Forked forearm of a welding robot, 3,000 a year, in spatter. Datum: bend axis (y) and roll axis (x) cross at zero.

At x=−364 a roll reducer turns it: 88 mm pilot 5 deep, M4 threads every 30° on a 77 circle, 6 mm dowel at 195°. Round the reducer is a fixed 125 mm bore that ends at x=−366. A 52.5 mm tube seats to x=−359, a 44 mm tube to x=−350; a 41 mm cable way continues forward. Two motor leads and an earth wire come through beside it.

The wrist turns between y=±75 and sweeps 115 mm. It hangs at y=−76 on a reducer (eight M3 on 44, 24 mm spigot) and at y=82 on a 50 mm pivot (four M3 on 59). A 40 mm square motor, 108 long, lies along y at x=−288, z=42, flange at y=−70; its belt runs at y=−92.5.

Peaks: roll 60, bend 34 N m. Wrist and load: 6.4 kg.

A motor, a belt and a cable way have to share one light arm, so the fork is a thin-walled shell: A356, gravity die cast on sand cores, with outer walls of 4.5 to 6 mm. Both prongs are open to the outside at y=±89, where covers close them after the belt and leads are in.

Each prong's web is 6.5 mm thick and about 60 mm high. Twice the wrist's weight at 206 mm plus the bend torque makes 26 + 34 = 60 N m. Even if one web took it all, that is 60,000 / 3,900 = 15 MPa. Rolled a quarter turn, it is worse: the weight bends the web flat, and as the pivot's bearing floats, the reducer's prong takes it alone. With 60 x 6.5² / 6 = 422 mm³ that is 26,000 / 422 = 62 MPa. The bend torque still loads the same web on edge and adds 34,000 / 3,900 = 9 MPa, which makes 71 MPa, under half the yield of A356-T6.

Eight of the twelve reducer threads are used; the lead slot and other features cover the rest. At 5 kN each they grip 8 x 5,000 x 0.15 x 0.0385 = 231 N m, against 60.

The motor hangs low over the cable way, so a 6° cone leads the cable down to a groove under it. Both pivot bores are machined in line.

The eye for the tool cable's tie is a 13 mm boss under the prong at x=−172, y=72. A solid boss would let no tie through, so a 5 mm hole crosses it along y at z=−7. It passes a tie 3.6 mm wide and leaves 3.5 mm of metal below.

The model, in CadQuery:

```python
"""Fork."""

import math
import cadquery as cq

UPPER_ARM = 640
CENTRE = (0, 0)
PASSAGE = 41  # clear bore for the torch cable, from the elbow to the flange
DRAFT = 1.5
STOCK = 3  # on machined faces of the large castings
LEAD_IN = 0.6
DRILL_POINT = 140
PITCH = {3: 0.5, 4: 0.7, 5: 0.8, 6: 1}
CLEARANCE = {3: 3.4, 4: 4.5, 5: 5.5, 6: 6.6}
PLANES = {"X": "YZ", "Y": "XZ", "Z": "XY"}


def way(side):
    return 1 if side[0] == "+" else -1


def spot(axis, point, level):
    """A point in space from its level along the axis and its other two coordinates, in the order x, y, z."""
    a, b = point
    return cq.Vector(*{"X": (level, a, b), "Y": (a, level, b), "Z": (a, b, level)}[axis])


def polar(radius, angle, centre=CENTRE):
    return (centre[0] + radius * math.cos(math.radians(angle)), centre[1] + radius * math.sin(math.radians(angle)))


def ring(diameter, angles, centre=CENTRE, turn=0):
    """Points on a bolt circle: a count of evenly spaced ones, or a list of angles."""
    if isinstance(angles, int):
        angles = [360 * k / angles for k in range(angles)]
    return [polar(diameter / 2, angle + turn, centre) for angle in angles]


def frame(a0, a1, b0, b1, radius):
    """The corners of a rounded rectangle."""
    return [(a0, b0, radius), (a1, b0, radius), (a1, b1, radius), (a0, b1, radius)]


def bends(corners, inset=0):
    """Start, middle and end of each corner (a, b, radius) of an outline that runs anticlockwise."""
    points, found = [cq.Vector(a, b, 0) for a, b, _ in corners], []
    for k, (_, _, radius) in enumerate(corners):
        into = (points[k] - points[k - 1]).normalized()
        out = (points[(k + 1) % len(points)] - points[k]).normalized()
        turn = math.atan2(into.cross(out).z, into.dot(out))
        hand = math.copysign(1, turn)
        inward = cq.Vector(-into.y - out.y, into.x + out.x, 0).normalized()
        corner = points[k] + inward * (inset / math.cos(turn / 2))
        radius = max(radius - hand * inset, min(radius, 2))
        leg, sag = radius * math.tan(abs(turn) / 2), radius * (1 / math.cos(turn / 2) - 1)
        found.append([(p.x, p.y) for p in (corner - into * leg, corner + inward * (hand * sag), corner + out * leg)])
    return found


def outline(workplane, corners, inset=0):
    """A closed outline of straights and arcs."""
    arcs = bends(corners, inset)
    wire = workplane.moveTo(*arcs[-1][2])
    for start, middle, end in arcs:
        wire = wire.lineTo(*start)
        if math.dist(start, end) > 1e-6:
            wire = wire.threePointArc(middle, end)
    return wire.close()


def slab(axis, corners, start, end, inset=0, draft=0):
    """An outline raised from one level to another."""
    height = start - end if axis == "Y" else end - start  # the normal of XZ is -Y
    workplane = cq.Workplane(PLANES[axis], origin=spot(axis, CENTRE, start))
    return outline(workplane, corners, inset).extrude(height, taper=draft)


def turned(axis, profile, points=(CENTRE,)):
    """A profile of (radius, level) or (radius, level, fillet) revolved about the axis, at each of the points."""
    across = spot(axis, (1, 0), 0)
    plane = cq.Plane((0, 0, 0), across, across.cross(spot(axis, CENTRE, 1)))
    solid = outline(cq.Workplane(plane), [(*p, 0)[:3] for p in profile]).revolve(360, (0, 0, 0), (0, 1, 0)).val()
    return cq.Workplane(obj=cq.Compound.makeCompound([solid.moved(cq.Location(spot(axis, p, 0))) for p in points]))


def boss(axis, points, diameter, start, end, edge=1):
    """Round bosses with draft; the diameter is that of their end."""
    root = diameter / 2 + abs(end - start) * math.tan(math.radians(2 * DRAFT))
    return turned(axis, [(0, start), (root, start), (diameter / 2, end, edge), (0, end)], points)


def bore(side, d, top, floor, fit=False):
    """A round recess from top to floor; a fit is IT7, with a lead-in."""
    r = d / 2
    mouth = [(r, top - way(side) * LEAD_IN), (r + LEAD_IN, top)] if fit else [(r, top)]
    return turned(side[-1], [(0, floor), (r, floor), *mouth, (0, top)])


def holes(side, points, d, top, floor, kind="drill"):
    """Holes whose full diameter runs from top to floor. kind: drill, flat (counterbore, spot face), ream or tap."""
    down = -way(side)
    drill, past = d, 0  # the drill's diameter, and how far past the floor its full diameter goes
    if kind == "tap":
        drill, past = round(d - PITCH[d], 2), 3 * PITCH[d]
    elif kind == "ream":
        drill, past = d - 0.3, 1
    point = 0 if kind == "flat" else drill / 2 / math.tan(math.radians(DRILL_POINT / 2))
    profile = [(0, top), (d / 2, top), (d / 2, floor)]
    if past:
        profile += [(drill / 2, floor), (drill / 2, floor + down * past)]
    profile.append((0, floor + down * (past + point)))
    return turned(side[-1], profile, points)


class Screws:
    """Socket screws whose heads look toward side and bear at seat; their thread starts at face."""

    def __init__(self, size, length, side, points, seat, face):
        self.size = size
        self.length = length
        self.side = side
        self.points = points
        self.seat = seat
        self.face = face

    @property
    def tip(self):
        return self.seat - way(self.side) * self.length

    def tapped(self, floor=None):
        floor = self.tip - way(self.side) * 2.5 * PITCH[self.size] if floor is None else floor
        return holes(self.side, self.points, self.size, self.face, floor, "tap")

    def cleared(self, top):
        return holes(self.side, self.points, CLEARANCE[self.size], top, self.face - way(self.side) * 0.5)

    def faced(self, d):
        return holes(self.side, self.points, d, self.face + 4 * way(self.side), self.face, "flat")


CASE_PIN = (6, 16)
TERMINAL_THICK = 1
NOSE_FACE = 274
ROLL_OUTPUT_D = 88
ROLL_OUTPUT_FACE = NOSE_FACE + 2
FORK_FACE = ROLL_OUTPUT_FACE - UPPER_ARM
FORK_NECK, FORK_CIRCLE, NECK_THICK, FORK_WALL = 132, 77, 16, 4.5
PRONG_IN = 76
PRONG_WEB = 82
PRONG_OUT = 89
FORK_PROFILE = [(-356, 2, 10), (-300, 0, 100), (-240, 9, 150), (-135, -8, 600), (-66, -19, 90), (-26, -41, 60), (41, -41, 40),
                (41, 41, 40), (-52, 40, 200), (-235, 68, 400), (-356, 68, 14)]
GAP_ROOT = -206
FORK_GAP = [(GAP_ROOT, -PRONG_IN - 2, 76), (90, -PRONG_IN - 2, 5), (90, PRONG_IN + 2, 5), (GAP_ROOT, PRONG_IN + 2, 76)]
CABLE_GROOVE = frame(-56, 56, -90, 17, 8)  # the torch cable leaves the roll tube under the root
RAMP_ANGLE, RAMP_LENGTH = 6, 35  # a cone leads it from the full passage down to the groove's roof
RIDGE_D, RIDGE_LENGTH = 46, 25  # the wall over the cone, on which the wrist leads lie
BELT_PITCH = 3
BELT_TEETH = 220
MOTOR_PULLEY_TEETH = 20
BEND_PULLEY_TEETH = 32
BELT_CENTRES, BELT_SLOPE = BELT_PITCH * (2 * BELT_TEETH - MOTOR_PULLEY_TEETH - BEND_PULLEY_TEETH) / 4, 171.7
BEND_MOTOR_AT, BEND_MOTOR_FACE, MOTOR_PLATE = polar(BELT_CENTRES, BELT_SLOPE), -70, 5
CARTRIDGE_D, CARTRIDGE_FLANGE, CARTRIDGE_THICK = 24, 52, 3
PIVOT_BEARING_D, PIVOT_FLANGE, PIVOT_THICK = 50, 68, 2.5  # 6710
NECK_SPIGOT, FORK_PILOT = 114, 5
LINER_D, LINER_TO, GUARD_SPIGOT, GUARD_TO = 44, FORK_FACE + 14, 52.5, FORK_FACE + 5
WRIST_LEAD_WAY, LEAD_WAY_TO = frame(-12, 12, 18, 35, 4.5), FORK_FACE + NECK_THICK + 2  # the leads' plugs pass it
PRONG_CLIP_D, PRONG_CLIP_LEG, PRONG_CLIP_BAND, PRONG_CLIP_AT = 6.5, 9, 1, (-88, 93, 10)
PRONG_CLIP_FACE = PRONG_CLIP_AT[1] - PRONG_CLIP_D / 2 - PRONG_CLIP_BAND
FORK_SCREWS = Screws(4, 20, "+X", ring(FORK_CIRCLE, (0, 60, 120, 180, 210, 240, 300, 330)), FORK_FACE + NECK_THICK - 1.5,
                     FORK_FACE)
FORK_DOWEL_AT = polar(FORK_CIRCLE / 2, 195)
COVER_POINTS = [(-323, 62.5), (-203, 57.3), (-110, 43.3), (-50, 35), (-297, 6.3), (-215, 10.4), (-132, -3), (-63, -15.8)]
NEAR_COVER_SCREWS = Screws(4, 10, "-Y", COVER_POINTS, -PRONG_OUT - 4.5, -PRONG_OUT)
FAR_COVER_SCREWS = Screws(4, 10, "+Y", COVER_POINTS, PRONG_OUT + 4.5, PRONG_OUT)
MOTOR_PLATE_SCREWS = Screws(4, 12, "-Y",
                            [(BEND_MOTOR_AT[0] + x, BEND_MOTOR_AT[1] + z) for x, z in ((-32, -8), (-32, 6), (32, -8), (32, 6))],
                            BEND_MOTOR_FACE - MOTOR_PLATE, BEND_MOTOR_FACE)
BEND_HUB_D = 56
BEND_HUB = Screws(3, 16, "-Y", ring(44, 8, turn=22.5), -PRONG_WEB - CARTRIDGE_THICK, -PRONG_IN)
PIVOT_SCREWS = Screws(3, 8, "+Y", ring(59, 4, turn=45), PRONG_WEB + PIVOT_THICK, PRONG_WEB)
PRONG_CLIP_SCREWS = Screws(3, 6, "+Y", [polar(PRONG_CLIP_LEG, 90, PRONG_CLIP_AT[::2])], PRONG_CLIP_FACE + PRONG_CLIP_BAND,
                           PRONG_CLIP_FACE)
FORK_EARTH_SCREWS = Screws(6, 10, "+Y", [(-340, 52)], 76 + TERMINAL_THICK, 76)
LINER_SCREW_D, LINER_SCREW_AT = 5, ((GUARD_TO + LINER_TO) / 2, 0)
POST_POINTS, POST_FACE = [(-153, -80), (-153, 80)], 58
EYE_AT, EYE_END = (-172, 72), -13
KEY_HOLES, KEY_HOLE = FORK_SCREWS.points[1:3], 12


def prong_cuts(side, screws, flange):
    out = way(side)
    return [
        # cover face
        slab("Y", frame(-400, 85, -85, 110, 35), out * PRONG_OUT, out * (PRONG_OUT + STOCK)),
        screws.tapped(),
        # pivot face
        bore(side, flange + 2, out * (PRONG_WEB + 3), out * PRONG_WEB),
    ]


def fork_skin():
    prongs = slab("Y", FORK_PROFILE, 0, -PRONG_OUT - 2, inset=-1.6, draft=1.05).mirror("XZ", union=True)
    end = FORK_FACE - FORK_PILOT - STOCK
    neck = turned("X", [(0, end), (NECK_SPIGOT / 2, end), (NECK_SPIGOT / 2, FORK_FACE - 0.5, 2), (FORK_NECK / 2, FORK_FACE - 0.5),
                        (FORK_NECK / 2, FORK_FACE + NECK_THICK, 6), (0, FORK_FACE + NECK_THICK)])

    def in_joint(edge):
        """Whether an edge lies where the neck meets the prongs."""
        middle = cq.Vertex.makeVertex(*edge.positionAt(0.5).toTuple())
        return all(middle.distance(body.val()) < 1e-3 for body in (prongs, neck))

    return (
        prongs.union(neck)
        .edges().filter(in_joint).fillet(4)
        .union(boss("Z", POST_POINTS, 13, POST_FACE - 10, POST_FACE))
        .union(boss("Z", [EYE_AT], 13, 10, EYE_END, 4))  # eye for the tool cable's tie
    )


def fork_gap():
    """The gap between the prongs with the cable groove."""
    neck = FORK_FACE + NECK_THICK
    ramp = cq.Workplane("YZ", origin=(neck, 0, 0)).circle(PASSAGE / 2).extrude(RAMP_LENGTH, taper=RAMP_ANGLE)
    gap = slab("Z", FORK_GAP, -90, 95).union(slab("X", CABLE_GROOVE, neck, -140)).union(ramp)
    for out, d in ((-1, BEND_HUB_D + 2), (1, PIVOT_FLANGE)):
        gap = gap.cut(boss("Y", [CENTRE], d, out * (PRONG_IN + 4), out * (PRONG_IN - 1.5)))
    return gap


def fork_room():
    """The motor room with the pockets of both prongs."""
    x, z = BEND_MOTOR_AT
    neck = FORK_FACE + NECK_THICK
    (stud_x, stud_z), stud_face = FORK_EARTH_SCREWS.points[0], FORK_EARTH_SCREWS.face
    stud = slab("Y", frame(FORK_FACE, stud_x + 7, stud_z - 7, stud_z + 7, 6), stud_face - 20, stud_face + 2)
    room = (
        slab("Y", FORK_PROFILE, -PRONG_OUT - 25, PRONG_OUT + 25, inset=FORK_WALL)
        .cut(slab("Z", FORK_GAP, -90, 95, inset=PRONG_IN - PRONG_WEB - 0.5))
        .cut(slab("X", CABLE_GROOVE, FORK_FACE, -140, inset=-FORK_WALL))
        .cut(cq.Workplane("YZ", origin=(FORK_FACE, 0, 0)).circle(FORK_NECK / 2 + 5).extrude(NECK_THICK))
        .cut(turned("X", [(0, neck), (RIDGE_D / 2, neck), (RIDGE_D / 2, neck + RIDGE_LENGTH, 4), (0, neck + RIDGE_LENGTH)]))
        # wall for the bend motor
        .cut(slab("Y", frame(FORK_FACE, -150, -20, 80, 2), BEND_MOTOR_FACE + 1, BEND_MOTOR_FACE + 9))
        .union(slab("Y", frame(x - 25, x + 24, z - 20.5, z + 21, 3), BEND_MOTOR_FACE - 5, BEND_MOTOR_FACE + 12))
        .cut(boss("Y", MOTOR_PLATE_SCREWS.points, 9, BEND_MOTOR_FACE + 2, BEND_MOTOR_FACE - 2))
    )
    for out in (-1, 1):
        room = room.cut(boss("Y", COVER_POINTS, 9, out * (PRONG_OUT + 4), out * (PRONG_OUT - 14), 2))
    return (
        room.cut(boss("Z", POST_POINTS, 12, POST_FACE, POST_FACE - 17, 3))
        .cut(boss("Y", PRONG_CLIP_SCREWS.points, 10, PRONG_WEB, PRONG_CLIP_SCREWS.face + 2))
        .cut(stud.faces(">Y").edges().fillet(1))
    )


FORK_CUTS = [
    # spigot face
    bore("-X", NECK_SPIGOT + 6, FORK_FACE - FORK_PILOT - STOCK - 1, FORK_FACE - FORK_PILOT),
    # output pilot and dowel seat
    bore("-X", ROLL_OUTPUT_D, FORK_FACE - FORK_PILOT, FORK_FACE, fit=True),
    holes("-X", [FORK_DOWEL_AT], CASE_PIN[0], FORK_FACE, FORK_FACE + CASE_PIN[1] / 2, "ream"),
    # guard seat, liner seat and cable passage
    bore("-X", GUARD_SPIGOT, FORK_FACE, GUARD_TO, fit=True),
    bore("-X", LINER_D, GUARD_TO, LINER_TO, fit=True),
    bore("-X", PASSAGE, LINER_TO, FORK_FACE + NECK_THICK + 2),
    # way of the wrist leads
    slab("X", WRIST_LEAD_WAY, LEAD_WAY_TO, FORK_FACE),
    # fork screw holes
    holes("-X", FORK_SCREWS.points, CLEARANCE[FORK_SCREWS.size], FORK_FACE, FORK_FACE + NECK_THICK + 1),
    # key holes and screw seats
    holes("+X", KEY_HOLES, KEY_HOLE, -195, FORK_SCREWS.seat, "flat"),
    holes("+X", [p for p in FORK_SCREWS.points if p not in KEY_HOLES], KEY_HOLE + 2, FORK_SCREWS.seat + 5,
          FORK_SCREWS.seat, "flat"),
    # inner faces of the tips
    *(slab("X", frame(y, y + 24, -46, 46, 11), -35, 36) for y in (-PRONG_IN, PRONG_IN - 24)),
    # post threads
    holes("+Z", POST_POINTS, 5, POST_FACE, POST_FACE - 9, "tap"),
    # key way and set screw thread
    holes("-Z", [LINER_SCREW_AT], CLEARANCE[LINER_SCREW_D], -FORK_NECK / 2, -LINER_D / 2 - 12),
    holes("-Z", [LINER_SCREW_AT], LINER_SCREW_D, -LINER_D / 2 - 12, 3 - LINER_D / 2, "tap"),
    *prong_cuts("-Y", NEAR_COVER_SCREWS, CARTRIDGE_FLANGE),
    BEND_HUB.cleared(-PRONG_WEB),
    # cartridge bore
    bore("-Y", CARTRIDGE_D, -PRONG_WEB, 4 - PRONG_IN, fit=True),
    MOTOR_PLATE_SCREWS.faced(12),
    MOTOR_PLATE_SCREWS.tapped(BEND_MOTOR_FACE + 11),
    *prong_cuts("+Y", FAR_COVER_SCREWS, PIVOT_FLANGE),
    PIVOT_SCREWS.tapped(PRONG_IN - 3),
    # pivot bore
    bore("+Y", PIVOT_BEARING_D, PRONG_WEB, PRONG_IN - 4, fit=True),
    # cartridge bore, in line with it
    holes("+Y", [CENTRE], CARTRIDGE_D, 2 - PRONG_IN, -PRONG_WEB - 4, "ream"),
    PRONG_CLIP_SCREWS.faced(14),
    PRONG_CLIP_SCREWS.tapped(),
    FORK_EARTH_SCREWS.faced(18),
    FORK_EARTH_SCREWS.tapped(),
    # hole for the tool cable's tie
    holes("+Y", [(EYE_AT[0], -7)], 5, EYE_AT[1] + 9, EYE_AT[1] - 9),
]

fork = fork_skin().cut(fork_gap()).cut(fork_room())
for tool in FORK_CUTS:
    fork = fork.cut(tool, clean=False)

result = fork
```
